A remote-controlled tracked vehicle swings its track units and moves its arm through identical right-angle gear stages. This part is the driving screw of one stage.

- Mates with a throated bronze wheel: module 4, 42 teeth, right-hand, centres 110 mm apart. One turn moves the wheel one tooth.
- The wheel must not be able to drive it back.
- Datum: the plane through the wheel's axis, square to the screw. Two taper roller bearings, bore 30 mm and 17.25 mm wide, start 50 mm to either side.
- It is put in along its axis through a bearing bore of 62 mm.
- A gearmotor shaft, 20 mm with a 6 mm key, comes in from one end to 31 mm from the datum.
- Peak torque at the wheel is 1,500 N m, which takes 99 N m at the motor. Efficiency is about 36%.
- Runs in grease, shut away from dirt and water.
- 30 a year.

Wheel and centres leave a pitch diameter of 2 × 110 − 168 = 52 mm. One start gives a lead angle of atan(4/52) = 4.4°, low enough to lock. The tips come to 60 mm and pass the 62 mm bore.

The thread is 60 mm long. Beside it the shaft drops to 40 mm, under the thread's 42 mm root, so the threading tool runs out freely. The same necks form the bearings' shoulders at ±50 mm.

The motor's shaft plugs straight into a 20 mm bore, 42 mm deep, which saves a coupling. That leaves a thin journal: 2.2 mm over the keyway. Even counted as a tube bored to the keyway's bottom, 30 by 25.6 mm, it sees only 40 MPa in shear at 99 N m.

42CrMo4 is turned and threaded between chuck and tailstock. The flanks are hardened to run against bronze, and the journals are ground for the bearings.

The keyway is slotted, and stops 6 mm short of the bore's end. In a plain bore it would end against a square wall, and the tool would have no room to run out. So those last 6 mm of the bore are opened to 27 mm, clear of the keyway's corners at 26.3 mm. That still leaves 7.5 mm under the thread's root, and 6.5 mm where the neck begins.

CAD program (CadQuery, mm):

```python
"""Worm."""

import math
import cadquery as cq

LEAD_IN = 0.5
SEAT = 0.013
BACKLASH = 0.08  # in modules

module, d, length = 4, 52, 60
neck, shoulder = 40, 50
journal, width = 30, 17.25  # bearing 30206: bore, width
bore, socket, recess = 20, 36, 27
key, key_depth = 6, 2.8  # DIN 6885: width, depth in hub

lead, end = math.pi * module, shoulder + width - 1

# Root radius, and the groove's width there
root = d / 2 - 1.25 * module
floor = module * (math.pi / 2 + BACKLASH - 2.5 * math.tan(math.radians(20)))
depth = 2.4 * module
mouth = floor + 2 * depth * math.tan(math.radians(20))

helix = cq.Wire.makeHelix(lead, lead, d / 2)
turn = (
    cq.Workplane("XZ")
    .polyline([(root, -floor / 2), (root + depth, -mouth / 2), (root + depth, mouth / 2), (root, floor / 2)])
    .close()
    .sweep(cq.Workplane(obj=helix), isFrenet=True)
)

# Half section, with a lead-in on every outer corner
c = LEAD_IN
r_seat, r_neck, r_tip = (journal + SEAT) / 2, neck / 2, d / 2 + module
r_bore, r_recess = bore / 2, recess / 2
section = [
    (0, -end),
    (r_seat - c, -end), (r_seat, -end + c),
    (r_seat, -shoulder),
    (r_neck - c, -shoulder), (r_neck, -shoulder + c),
    (r_neck, -length / 2),
    (r_tip - c, -length / 2), (r_tip, -length / 2 + c),
    (r_tip, length / 2 - c), (r_tip - c, length / 2),
    (r_neck, length / 2),
    (r_neck, shoulder - c), (r_neck - c, shoulder),
    (r_seat, shoulder),
    (r_seat, end - c), (r_seat - c, end),
    (r_bore + c, end), (r_bore, end - c),
    (r_bore, end - socket + c), (r_bore + c, end - socket),
    (r_recess, end - socket),  # the keyway's slotting tool runs out in the recess
    (r_recess, end - socket - 6),
    (0, end - socket - 6),
]
shaft = cq.Workplane("XZ").polyline(section).close().revolve(360, (0, 0), (0, 1))

for k in range(-3, 3):
    shaft = shaft.cut(turn.translate((0, 0, k * lead)))

keyway = (
    cq.Workplane("XY", origin=(0, 0, end - socket))
    .box(bore / 2 + key_depth, key, socket, centered=(False, True, False))
)

result = shaft.cut(keyway)
```
